Design the cutting blade of a small bevel-up plane that trims hardwood strips up to 24 mm wide. It lies on a bed at 12° between cheeks 27.4 mm apart, with its clamped face 2.5 mm above the bed; measured back from the cutting edge, a clamp nose presses from 4.3 to 7.9 mm and a 13.5 mm pad at 38 mm. A 2.98 mm pin, standing 2.1 mm above the bed 47.6 mm behind the edge, moves it over a 4.2 mm stroke and swings its tail 1.1° each way to true the edge. After 5 mm of honing it must still reach the wood. The push is 80 N, hands may be damp, and 1,500 are made a year.

An edge for hardwood that owners hone themselves calls for a plain hardening steel, so the blade is O1 at 60–62 HRC. It is laser cut, drilled and hardened, then ground on the faces, in the holes and last on the bevel. O1 rusts, so it ships oiled.

It is 26.8 mm wide at the edge, which covers the strip and leaves 0.3 mm a side. A parallel blade would touch a cheek after about 0.3° of swing, so the sides narrow to 25.2 at the tail.

The 30° bevel on a 12° bed cuts at 42°. It ends 2.5 / tan 30° = 4.3 mm behind the edge, just where the clamp nose starts to bear.

Two 3 mm holes take the pin, at 47.6 and 51.4 mm. Their 3.8 mm step is less than the stroke, so the settings overlap, and the second hole restores the reach after honing. The 60.5 mm length leaves 7.6 mm of steel behind that hole. The tail is rounded with 1.5 mm corners.

CAD program (CadQuery, mm):

```python
"""Blade."""

from math import radians, sqrt, tan
import cadquery as cq

BLADE_L, BLADE_W, BLADE_T, BEVEL = 60.5, 26.8, 2.5, 30
TAIL_W, TAIL_R, TAIL_CORNER = 25.2, 32, 1.5  # the blade narrows to its tail, so that it can be skewed between the cheeks
DRIVE_AT = 47.6
DRIVE_PITCH = 3.8
DRIVE_HOLE = 3
DRIVE_HOLES = [(-DRIVE_AT, 0), (-DRIVE_AT - DRIVE_PITCH, 0)]


def round_tailed(tail, radius, front, tail_width):
    """A strip that is square and as wide as the cutting edge at the front, and rounded at the tail."""
    corner = tail + radius - sqrt(radius**2 - tail_width**2 / 4)
    return (
        cq.Workplane("XY")
        .moveTo(corner, -tail_width / 2)
        .lineTo(front, -BLADE_W / 2)
        .lineTo(front, BLADE_W / 2)
        .lineTo(corner, tail_width / 2)
        .threePointArc((tail, 0), (corner, -tail_width / 2))
        .close()
    )


bevel = (
    cq.Workplane("XZ")
    .polyline([(0, 0), (0, BLADE_T), (-BLADE_T / tan(radians(BEVEL)), BLADE_T)])
    .close()
    .extrude(BLADE_W, both=True)
)

blade = (
    round_tailed(-BLADE_L, TAIL_R, 0, TAIL_W)
    .extrude(BLADE_T)
    .edges("|Z")
    .edges("<X")
    .fillet(TAIL_CORNER)
    .cut(bevel)
    .faces(">Z")
    .workplane(origin=(0, 0, 0))
    .pushPoints(DRIVE_HOLES)
    .hole(DRIVE_HOLE)
)

result = blade
```
